- The hinge pin of the ankle on a walking machine's powered leg. The foot support swings on it, 20° up and 15° down, at every step.
- Datum: the middle of the leg rod's flat end, on the pin's axis.
- Leg rod: 12 thick, bore 7.97. The pin stays still in it.
- Foot block: a fork with one PTFE-lined bush in each ear, bore 8.03, from 6.1 to 13.6 each side. The ears' outer faces are at 14.
- Room: the child's foot strap passes 17 from the datum on the inner side. The outer side is free.
- Load: up to 1,650 N on one bush, with 400 N on the forefoot, 66 inboard of the datum.
- It must not work out sideways, even if its hold in the rod loosens.
- Dust, sweat, cleaning agents. 200 a year.

The foot's sideways moment makes the bushes push on the pin in opposite directions. 1,650 N acts at the bush's middle, 3.85 mm outside the rod's face, so the pin bends with 6.4 N m. At 8 mm diameter that is 126 MPa. The bush sees 1,650 / (8 × 7.5) = 28 MPa.

42CrMo4 carries that stress at every step, and nickel plating protects it from sweat. It is turned from bar in one piece with its head.

The shank is plain, 8 mm over 28.6 mm. It presses into the rod with 0.03 mm of interference and turns in the bushes with 0.03 mm of play.

The inner side has 17 mm of room, so the head is only 2 mm thick and ends at 16.3 mm. On the free side the pin steps down to an M6 thread for a washer and a self-locking nut. Head and washer both stand 0.3 mm clear of the ears. They don't pinch the fork, and they keep the pin in if the press fit loosens, but only while the nut stays on. Nothing locks a plain wing nut: the swinging can shake it off, and a loose pin then works inward, toward the child's foot. So the nut is a self-locking M6 with a nylon ring, 6 mm high. Over the 1.6 mm washer it ends at 21.9 mm, and the pin's thread is full up to 23.6 mm, so the whole ring grips. It needs a spanner, and a new nut goes on each time it has been off.

The part in build123d (millimetres):

```python
"""Ankle pin."""

from functools import cache
from math import radians, sin, tan
from build123d import *

TANG = 12
ANKLE_PIN_D = 8
C = -0.5  # in an outline, a positive third number rounds the corner and a negative one chamfers it


def course(points, closed=False):
    """The lines and arcs through the points, with their corners rounded or chamfered."""
    spots, runs = [Vector(*p[:2]) for p in points], []
    for k, p in enumerate(spots):
        r = points[k][2] if len(points[k]) > 2 else 0
        if not r:
            runs.append([p])
            continue
        a, b = (spots[k - 1] - p).normalized(), (spots[(k + 1) % len(spots)] - p).normalized()
        half = radians(a.get_angle(b)) / 2
        crown = [p + (a + b).normalized() * (r / sin(half) - r)] if r > 0 else []
        back = r / tan(half) if r > 0 else -r
        runs.append([p + a * back, *crown, p + b * back])
    edges = []
    for run, after in zip(runs, runs[1:] + [runs[0] if closed else runs[-1][-1:]]):
        if len(run) > 1:
            edges.append(Edge.make_three_point_arc(*run) if len(run) == 3 else Edge.make_line(*run))
        if (after[0] - run[-1]).length > 1e-6:
            edges.append(Edge.make_line(run[-1], after[0]))
    return edges


def outline(points):
    face = Face(Wire(course(points, closed=True)))
    return face if face.normal_at().Z > 0 else -face


def turned(profile, mode=Mode.ADD):
    """A body of revolution about z; the profile gives diameters and heights."""
    revolve(Plane.XZ * outline([(p[0] / 2, *p[1:]) for p in profile]), Axis.Z, mode=mode)


EAR = (TANG / 2 + 1.1, 14)
PIN_SHOULDER = EAR[1] + 0.3  # the pin is pressed into the rod, and its head and washer stand clear of the ears
ANKLE_PIN = [(0, -PIN_SHOULDER - 2), (12, -PIN_SHOULDER - 2, C), (12, -PIN_SHOULDER), (ANKLE_PIN_D, -PIN_SHOULDER), (ANKLE_PIN_D, PIN_SHOULDER, -0.3), (4.6, PIN_SHOULDER),
             (4.6, PIN_SHOULDER + 1.5), (6, PIN_SHOULDER + 1.5), (6, PIN_SHOULDER + 10, -0.7), (0, PIN_SHOULDER + 10)]  # M6, for a washer and a self-locking nut


@cache
def make_ankle_pin():
    with BuildPart() as p:
        turned(ANKLE_PIN)
    return p.part


result = make_ankle_pin()
```
